A cart's two feet are locked by a 20 mm bolt at each end of one cross member, which this part forms; 60 a year, outdoors. From the cradle's middle: two upright plates hold it in 28.4 mm holes, their outer faces at ±102 mm. Inside each plate, an 8 mm block with the same hole keeps it from sliding and turning with an M4 set screw. Each bolt's tip stands at ±214 when shut and moves 20 mm inward. One spring of 19 mm pushes both out. The bolts run in plastic sleeves, 24.7 mm outside and 40 long, with a 2 mm flange of 28 mm at the member's end. Each bolt has a sideways knob with an 8 mm neck, at ±148 when shut, which a worker pulls back, turns about 50 degrees down and leaves there. The feet's inner sides can come in to ±199. A foot lifts its bolt with 1,000 N at 208 mm.

One tube through both plates houses both bolts and guides the spring, so it replaces two separate housings. I take 304 tube, 28 mm outside and 24 inside. It is 392 mm long, so the sleeves' flanges end at ±198, 1 mm clear of the feet.

Each end is bored to 24.6 mm for a press fit. At the plate, 1,000 N at 106 mm is 106 N m on 992 mm³, or 107 MPa.

The knobs' slots are milled into the side, where vertical bending is least. Each is 8.4 mm wide, runs back 20 mm, turns down, and ends in a seat 4 mm forward behind a hook, so the spring itself keeps the bolt parked. The turn removes about a quarter of the wall. The moment there is down to 84 N m, and I estimate 125 to 145 MPa, under the yield of about 205. The outside is powder-coated with the seats masked.

The model, in CadQuery:

```python
"""Latch barrel: z runs along it from the cradle's middle, y is up, and the knobs stand out towards +x."""

import cadquery as cq

ROLLER_D = 28
ROLLER_BORE = 24
ROLLER_SEAT = 24.6
ROLLER_EDGE = 0.4
BARREL_END = 196
BOLT_L = 76
BOLT_TIP = 214
STROKE = 20
SLEEVE_L = 40
KNOB_NECK = 8
HEEL_Y, KNOB_AT = BOLT_TIP - BOLT_L, 10
KNOB_Y = HEEL_Y + KNOB_AT
KNOB_SLOT = KNOB_NECK + 0.4
HOOK = 4
SLOT_FLOOR, HOOK_LIP = 3.8, 6  # from the barrel's axis
SIDES = (1, -1)
EAST = (1, 0, 0)
UP = (0, 0, 1)


def seated_tube(length, bush_length):
    """Stainless tube with a seat for a bush in each end."""
    tube = cq.Workplane("XY").circle(ROLLER_D / 2).circle(ROLLER_BORE / 2).extrude(length / 2, both=True)
    for side in SIDES:
        seat = (
            cq.Workplane("XY", origin=(0, 0, side * length / 2))
            .circle(ROLLER_SEAT / 2)
            .extrude(-side * (bush_length + 1))
        )
        tube = tube.cut(seat)  # bush seats
    return tube.faces("<Z or >Z").edges().chamfer(ROLLER_EDGE)


PARK_Y = KNOB_Y - STROKE


def knob_slot():
    """Along the barrel and across it: the straight slot, the turn, and the seat behind its hook."""
    half, first, last, out = KNOB_SLOT / 2, KNOB_Y + KNOB_NECK / 2, PARK_Y - KNOB_NECK / 2, ROLLER_D / 2 + 4
    lip, seat = last + KNOB_SLOT, PARK_Y + HOOK + KNOB_NECK / 2
    corners = [(first, -half, 3), (last, -half, 3), (last, out, 2.1), (seat, out, 2.1), (seat, HOOK_LIP, 2.1), (lip, HOOK_LIP, 0.3), (lip, half, 0.3), (first, half, 3)]
    plane = cq.Plane(origin=(SLOT_FLOOR, 0, 0), xDir=UP, normal=EAST)
    depth = ROLLER_D / 2
    slot = cq.Workplane(plane).polyline([c[:2] for c in corners]).close().extrude(depth)
    for along, across, radius in corners:
        middle = plane.toWorldCoords((along, across, depth / 2)).toTuple()
        slot = slot.edges("|X").edges(cq.selectors.NearestToPointSelector(middle)).fillet(radius)
    return slot


slot = knob_slot()
result = seated_tube(2 * BARREL_END, SLEEVE_L).cut(slot).cut(slot.mirror("XY"))
```
